Sixty a year of a hinge eye for the jointed tail of an outdoor animatronic. It joins an upright steel bulkhead to a 20 mm upright pin whose axis stands 130 mm from the bulkhead's face.

The pin sits in a fork with 25 mm between its plates. The fork comes from the opposite side, off another bulkhead, also 130 mm from the pin. Two in five hold the end of a tie rod instead, whose fork has the same gap; it brings 11 kN at most. The joint turns up to about ±5° all day and will not be greased. We use flanged composite bushes, pressed in from both faces: 20 mm bore, 23 mm outside, 10 mm long under a flange of 30 x 1.5 mm.

Worst loads, in a gale: 16 kN along the line from pin to bulkhead and 2 kN sideways. The tail's weight adds 0.7 kN downward at the pin.

This is a short arm, loaded mostly along its length, so a profile cut from plate is enough: S235, laser-cut, with the bore reamed for the bushes and the foot welded to the bulkhead.

Thickness follows from the joint. Two 10 mm bushes fill a 20 mm plate, and with both flanges it is 23 mm high in a 25 mm fork, which leaves 2 mm of play for welding errors.

The round end has a 36 mm radius. Beside the 23 mm bore 980 mm² remain, and 16 kN gives 16 MPa. The bushes bear on the pin over the 20 mm that the plate backs, without their flanges, and see 16,000 / (20 x 20) = 40 MPa.

From there the sides widen slightly to a straight foot, 80 mm across, for the weld. The downward load bends the plate the weak way: 0.7 kN x 130 mm over 5,300 mm³ is about 17 MPa. The rounded end stays 94 mm away from the opposite bulkhead.

The model, in FreeCAD:

```python
"""Knuckle."""

import math
import FreeCAD as App
import Part
from FreeCAD import Vector

HINGE_REACH = 130
KNUCKLE_R = 36
KNUCKLE_T = 20
TAIL_BUSH_OUTSIDE = 23

root_x = HINGE_REACH
half = KNUCKLE_R + 4
tip = 0
radius = KNUCKLE_R
hole = TAIL_BUSH_OUTSIDE
thickness = KNUCKLE_T

lean = math.atan2(half, abs(tip - root_x)) - math.asin(radius / math.hypot(half, tip - root_x))
touch = Vector(tip + math.copysign(radius * math.sin(lean), tip - root_x), radius * math.cos(lean), 0)
touch_low = Vector(touch.x, -touch.y, 0)

sides = Part.makePolygon([touch, Vector(root_x, half, 0), Vector(root_x, -half, 0), touch_low])
nose = Part.Arc(touch_low, Vector(tip + math.copysign(radius, tip - root_x), 0, 0), touch).toShape()
profile = Part.Face(Part.Wire(sides.Edges + [nose]))

arm = profile.extrude(Vector(0, 0, thickness))
arm = arm.cut(Part.makeCylinder(hole / 2, thickness + 2, Vector(tip, 0, -1)))

result = arm
Part.show(result)
```
